Left half of the closed case round a toy truck's drive. Datum: output axis, x to the tail, y up, z outward from the seam. Sizes in mm.
- Room: x −76.1 to 12.1, y to 20.1, z to 28.
- Grid holes ø4.9, recessed 6.2 × 0.8, at (−64,16), (−56,±16), (−40,16), (−24,±16), (0,−16). The last carries the sprocket's axle, ø4.75, which turns in it and ends at z 20.1. The others take pins, whose ø5.6 lips spring out 7 inside the face.
- Output hub ø6.8 at (0,0).
- Steel gear pins ø1.5, z 15–27, at x −12 and −23; gears end at z 24.3.
- Gear plate on z 16.6, screws (−14,±13.5), (7.3,−9.2); board on z 3.8, screws (−6,±13.5); right half, screws (−48.5,±8), (7.2,15.2), tongue 1.5 high. All screws 2.2 × 9.5.
- Seam openings: top 7 × 4.4 at x −14.2, 4.2 × 2.6 at x −0.5; tail 13.5 × 7 at y −9, z 0.6.
- Cell 41.5 long crosses the seam, x −72.8 to −66.8.
- 30,000 yearly.

The shell carries bearings, bosses and grid holes in one piece, so I mould it in ABS, which takes tapping screws. It is 87.8 × 39.8 × 27.9, with 2 mm walls and a 1.6 mm side.

The grid holes set the difficulty. A lip reaches 16 + 2.8 = 18.8 from the axis, but the wall's inner face is at 17.9. The axle's end reaches 16 + 2.4 = 18.4. So the wall is opened beside each hole, by one slide above and one below. The holes themselves lie along the pull.

Bosses grow from the side wall to z 24.5 and grip the gear pins over 2.2 mm, behind a lead-in, in bores 0.02 under size. The output runs in a plain 7.0 bore. Plate and board screws get 1.75 pilots, and the board's long posts are cored from outside. A web ties the boss behind the output to the tail wall.

Slotted ribs keep the cell's end. A rebate 1.6 deep takes the tongue.

The part in FreeCAD (millimetres):

```python
"""Left shell."""

import math
import FreeCAD as App
import Part
from FreeCAD import Vector

PITCH = 8  # hole grid of the common pin-and-beam system
BEAM_W, BEAM_T = 7.4, 7.8  # across and along the holes
HOLE = 4.9  # pin hole of that system
RECESS_D, RECESS_H = 6.2, 0.8  # at each mouth, for a pin's collar or lip
LEAD_IN = 0.3
BORE_DRAFT = 0.6
BORE_LEAN = math.tan(math.radians(BORE_DRAFT))
REAR_AXLE_Z = 26
SILL_Z = REAR_AXLE_Z + 4 * PITCH
REAR_STRUT_Y, BED_POST_Y, FRONT_STRUT_Y, DOOR_Y = 56, 40, 24, 16  # where the chassis is pinned to the module
REAR_AXLE = (80, REAR_AXLE_Z)
OUTPUT = (REAR_AXLE[0], REAR_AXLE_Z + 2 * PITCH)
CASE_FRONT, CASE_REAR, CASE_H, CASE_HALF = -75.9, 11.9, 39.8, 27.9
CASE_WALL, CASE_SIDE, CASE_CORNER, CASE_DRAFT = 2, 1.6, 3.9, 0.6
CASE_LIP, CASE_LIP_H = 0.95, 1.5
SLEEVE_FROM, LIP_WINDOW = CASE_HALF - BEAM_T + RECESS_H, 1.2  # a pin's lip springs out behind its sleeve
CASE_HOLES = [(y, SILL_Z) for y in (DOOR_Y, FRONT_STRUT_Y, BED_POST_Y, REAR_STRUT_Y)] + [(FRONT_STRUT_Y, REAR_AXLE_Z), (REAR_STRUT_Y, REAR_AXLE_Z), REAR_AXLE]  # the truck's y, z
CASE_SCREWS = [(-48.5, 8), (-48.5, -8), (7.2, 15.2)]
SCREW_D, SCREW_PILOT, SCREW_WELL = 2.2, 1.75, 4.8
SCREW_L, SCREW_SEAT = 9.5, 2.5
GEAR_PLATE_Z = 15
GEAR_PLATE_T = 1.6
GEAR_PLATE_SCREWS = [(-14, 13.5), (-14, -13.5)]
THRUST_SCREW = (7.3, -9.2)
THRUST_WEB = 3
PLATE_SCREWS = [*GEAR_PLATE_SCREWS, THRUST_SCREW]
OUTPUT_ROOM = 19.7
BOARD_SCREWS, POST_CORE_D, POST_CORE_FROM = [(-6, 13.5), (-6, -13.5)], 2.3, 14.5  # the posts are cored from outside
FINE = 0.5  # module of the gears inside
STAGES = [(10, 34), (12, 32), (12, 36)]  # teeth of pinion and wheel, from the motor on
GEAR_END, GEAR_BOSS = 24.5, 3.5  # the shell's bosses begin here
GEAR_PIN_D = 1.5
GEAR_PIN_L = 12
OUTPUT_HUB = 6.8
RUN = 0.2
SECOND_PIN = -FINE * sum(STAGES[2]) / 2
FIRST_PIN = SECOND_PIN - FINE * sum(STAGES[1]) / 2
MOTOR_OFFSET = 7.8  # one motor lies above the output, the other below
MOTOR_AT = FIRST_PIN - math.sqrt((FINE * sum(STAGES[0]) / 2) ** 2 - MOTOR_OFFSET**2)
CELL_L = 41.5
CELL_T = 6
CELL_AT = -72.8
GUIDE_YS, GUIDE_T, GUIDE_FROM = (-9, 9), 1.4, 17  # ribs that keep the cell's ends
SWITCH_W = 4.4
SWITCH_TRAVEL = 2
BOARD_T = 1.6
BOARD_AT = SWITCH_W / 2 + BOARD_T
SWITCH_AT, LED_AT, USB_AT = (-14.2, -13.9), (-0.5, -13.2), (7.1, 9)  # switch and lamps in the bed's floor, the charge socket in the tail
USB_AXIS = 1.6
USB_WINDOW_L, USB_WINDOW_W = 13.5, 7  # room for a USB-C plug's moulding of 12 x 6.4
CAP_L = 4.4
CAP_W = 4
OVERTRAVEL = 0.3
LIGHT_GUIDE_L, LIGHT_GUIDE_W = 4, 2.4

floor, lean = CASE_HALF - CASE_SIDE, math.tan(math.radians(CASE_DRAFT))
root = floor + 0.1  # bosses and ribs reach a little into the shell's side


def boss(x, y, z, r):
    """A round boss from z to the shell's side, with draft."""
    return Part.makeCone(r, r + (root - z) * lean, root - z, Vector(x, y, z))


def rib(x0, x1, y0, y1, z):
    """A rectangular rib from z to the shell's side, with draft."""
    wires = []
    for level, d in ((z, 0), (root, (root - z) * lean)):
        wires.append(Part.makePolygon([
            Vector(x0 - d, y0 - d, level),
            Vector(x1 + d, y0 - d, level),
            Vector(x1 + d, y1 + d, level),
            Vector(x0 - d, y1 + d, level),
            Vector(x0 - d, y0 - d, level),
        ]))
    return Part.makeLoft(wires, True, True)


def side_hole(x, y):
    """The room of a pin hole that one core forms from +z, down to where the pin's lip springs out."""
    start, recess, end = SLEEVE_FROM - 0.1, CASE_HALF - RECESS_H, CASE_HALF + 0.1
    bore = Part.makeCone(HOLE / 2, HOLE / 2 + (recess - start) * BORE_LEAN, recess - start, Vector(x, y, start))
    collar = Part.makeCone(RECESS_D / 2, RECESS_D / 2 + (end - recess) * BORE_LEAN, end - recess, Vector(x, y, recess))
    return bore.fuse(collar)


def lead_in(x, y, z, d, size=LEAD_IN):
    """The room of a chamfer on a bore whose mouth is on z and looks toward -z."""
    return Part.makeCone(d / 2 + size, d / 2 - 0.1, size + 0.1, Vector(x, y, z))


def case_outline(inset, z=0):
    x0, x1 = CASE_FRONT + inset, CASE_REAR - inset
    y, r = CASE_H / 2 - inset, CASE_CORNER - inset
    arcs = [
        Part.makeCircle(r, Vector(cx, cy, z), Vector(0, 0, 1), start, start + 90)
        for cx, cy, start in (
            (x1 - r, y - r, 0),
            (x0 + r, y - r, 90),
            (x0 + r, r - y, 180),
            (x1 - r, r - y, 270),
        )
    ]
    edges = []
    for arc, following in zip(arcs, arcs[1:] + arcs[:1]):
        edges += [arc, Part.makeLine(arc.Vertexes[-1].Point, following.Vertexes[0].Point)]
    return Part.Wire(edges)


def case_block(inset, height):
    """The case's outline drawn up to a height, with draft."""
    return Part.makeLoft([case_outline(inset), case_outline(inset + height * lean, height)], True, True)


def case_notches():
    """Openings that the halves share at the seam: the switch's and the light guide's on top, the charge socket's in the tail."""
    top, usb = CASE_H / 2, BOARD_AT - BOARD_T - USB_AXIS
    low, reach = -CASE_LIP_H - 1, CASE_WALL + 0.3
    notches = []
    for place, turn, width, depth in (
        (Vector(SWITCH_AT[0], top, 0), 0, CAP_L + SWITCH_TRAVEL + 2 * OVERTRAVEL, CAP_W / 2 + RUN),
        (Vector(LED_AT[0], top, 0), 0, LIGHT_GUIDE_L + RUN, (LIGHT_GUIDE_W + RUN) / 2),
        (Vector(CASE_REAR, -USB_AT[1], 0), 90, USB_WINDOW_L, USB_WINDOW_W / 2 + usb),
    ):
        wide = (width + 0.1) / 2
        narrow = wide - (depth - low) * lean
        profile = Part.makePolygon([
            Vector(-wide, -reach, low),
            Vector(wide, -reach, low),
            Vector(narrow, -reach, depth),
            Vector(-narrow, -reach, depth),
            Vector(-wide, -reach, low),
        ])
        notch = Part.Face(profile).extrude(Vector(0, 2 * reach, 0))
        notch.Placement = App.Placement(place, App.Rotation(Vector(0, 0, 1), turn))
        notches.append(notch)
    return notches


def lip_window(x, y):
    """Where the wall is opened for the lip of the pin, or the end of the axle, at x, y."""
    depth = 2 * CASE_WALL + 0.6
    corner = Vector(x - RECESS_D / 2, math.copysign(CASE_H / 2, y) - depth / 2, SLEEVE_FROM - LIP_WINDOW)
    return Part.makeBox(RECESS_D, depth, LIP_WINDOW, corner)


def thrust_boss():
    """The boss of the screw behind the output. A web ties it to the rear wall."""
    (x, y), top = THRUST_SCREW, GEAR_PLATE_Z + GEAR_PLATE_T
    height = root - top
    web = rib(x - SCREW_D / 2, CASE_REAR - CASE_WALL, y - THRUST_WEB / 2, y + THRUST_WEB / 2, top)
    room = Part.makeCone(OUTPUT_ROOM / 2, OUTPUT_ROOM / 2 - height * lean, height, Vector(0, 0, top))
    return boss(x, y, top, SCREW_D).fuse(web).cut(room)


holes = [(y - OUTPUT[0], z - OUTPUT[1]) for y, z in CASE_HOLES]
seat = SCREW_L - SCREW_SEAT + 1  # a case screw's well ends behind the thread
plate_top = GEAR_PLATE_Z + GEAR_PLATE_T
posts = BOARD_SCREWS  # the left half carries the board
pilot = SCREW_L - GEAR_PLATE_T + 0.8

half = case_block(0, CASE_HALF).cut(case_block(CASE_WALL, floor))

# sleeves of the pin holes
parts = [boss(x, y, SLEEVE_FROM, BEAM_W / 2 - 0.3) for x, y in holes]
x, y = (holes[0][0] + holes[1][0]) / 2, holes[0][1]
parts.append(rib(x - PITCH / 2, x + PITCH / 2, y - HOLE / 2, y + HOLE / 2, SLEEVE_FROM))

for spots, d, z in (
    (CASE_SCREWS, 7, 0),
    (GEAR_PLATE_SCREWS, 2 * SCREW_D, plate_top),
    (posts, 2 * SCREW_D, BOARD_AT),
    ([(MOTOR_AT - 9, 0)], 3, plate_top),
    ([(FIRST_PIN, 0), (SECOND_PIN, 0)], GEAR_BOSS, GEAR_END),
    ([(0, 0)], OUTPUT_HUB + 3, GEAR_END),
):
    parts += [boss(x, y, z, d / 2) for x, y in spots]
parts.append(thrust_boss())
for x, y in posts:  # a rib ties each post to the wall
    middle = math.copysign(CASE_H / 2 - CASE_WALL - 1, y)
    parts.append(rib(x - 0.5, x + 0.5, middle - 2, middle + 2, BOARD_AT))

# ribs, slotted for the cell
front, rear = CASE_FRONT + CASE_WALL / 2, CELL_AT + CELL_T + 3
slot = Part.Face(Part.makePolygon([
    Vector(CASE_FRONT, -CASE_H, 0),
    Vector(CELL_AT + CELL_T + 1, -CASE_H, 0),
    Vector(CELL_AT + CELL_T + 0.6, -CASE_H, CELL_L / 2 + 0.5),
    Vector(CASE_FRONT, -CASE_H, CELL_L / 2 + 0.5),
    Vector(CASE_FRONT, -CASE_H, 0),
])).extrude(Vector(0, 2 * CASE_H, 0))
for y in GUIDE_YS:
    parts.append(rib(front, rear, y - GUIDE_T / 2, y + GUIDE_T / 2, GUIDE_FROM).cut(slot))

half = half.fuse(parts).removeSplitter()

# rebate
up = Vector(0, 0, CASE_LIP_H + 0.1)
rebate = Part.Face(case_outline(CASE_WALL - CASE_LIP - 0.1)).extrude(up)
rebate = rebate.cut(Part.Face(case_outline(CASE_WALL + 0.1)).extrude(up))
half = half.cut(rebate)

half = half.cut(case_notches())
half = half.cut([side_hole(x, y) for x, y in holes])
half = half.cut([lip_window(x, y) for x, y in holes])

bores = []
for x, y in CASE_SCREWS:
    bores.append(Part.makeCylinder(SCREW_PILOT / 2, seat, Vector(x, y, 0)))
    bores.append(Part.makeCone(SCREW_WELL / 2, SCREW_WELL / 2 + (CASE_HALF - seat) * lean, CASE_HALF - seat, Vector(x, y, seat)))
pilots = [(x, y, plate_top) for x, y in PLATE_SCREWS] + [(x, y, BOARD_AT) for x, y in posts]
for x, y, z in pilots:
    bores.append(Part.makeCone((SCREW_PILOT + pilot * lean) / 2, (SCREW_PILOT - pilot * lean) / 2, pilot, Vector(x, y, z)))
for x, y in posts:
    depth = CASE_HALF - POST_CORE_FROM
    bores.append(Part.makeCone(POST_CORE_D / 2, POST_CORE_D / 2 + depth * lean, depth, Vector(x, y, POST_CORE_FROM)))
for x in (FIRST_PIN, SECOND_PIN):
    bores.append(Part.makeCylinder(GEAR_PIN_D / 2 - 0.01, GEAR_PIN_L, Vector(x, 0, GEAR_PLATE_Z)))
bores.append(Part.makeCylinder((OUTPUT_HUB + RUN) / 2, CASE_HALF))
half = half.cut(bores)

lead_ins = []
for spots, d in (
    ([(FIRST_PIN, 0, GEAR_END), (SECOND_PIN, 0, GEAR_END)], GEAR_PIN_D),
    ([(0, 0, GEAR_END)], OUTPUT_HUB + RUN),
    (pilots, SCREW_PILOT),
    ([(x, y, 0) for x, y in CASE_SCREWS], SCREW_PILOT),
):
    lead_ins += [lead_in(x, y, z, d) for x, y, z in spots]
half = half.cut(lead_ins)

result = half.removeSplitter()
Part.show(result)
```
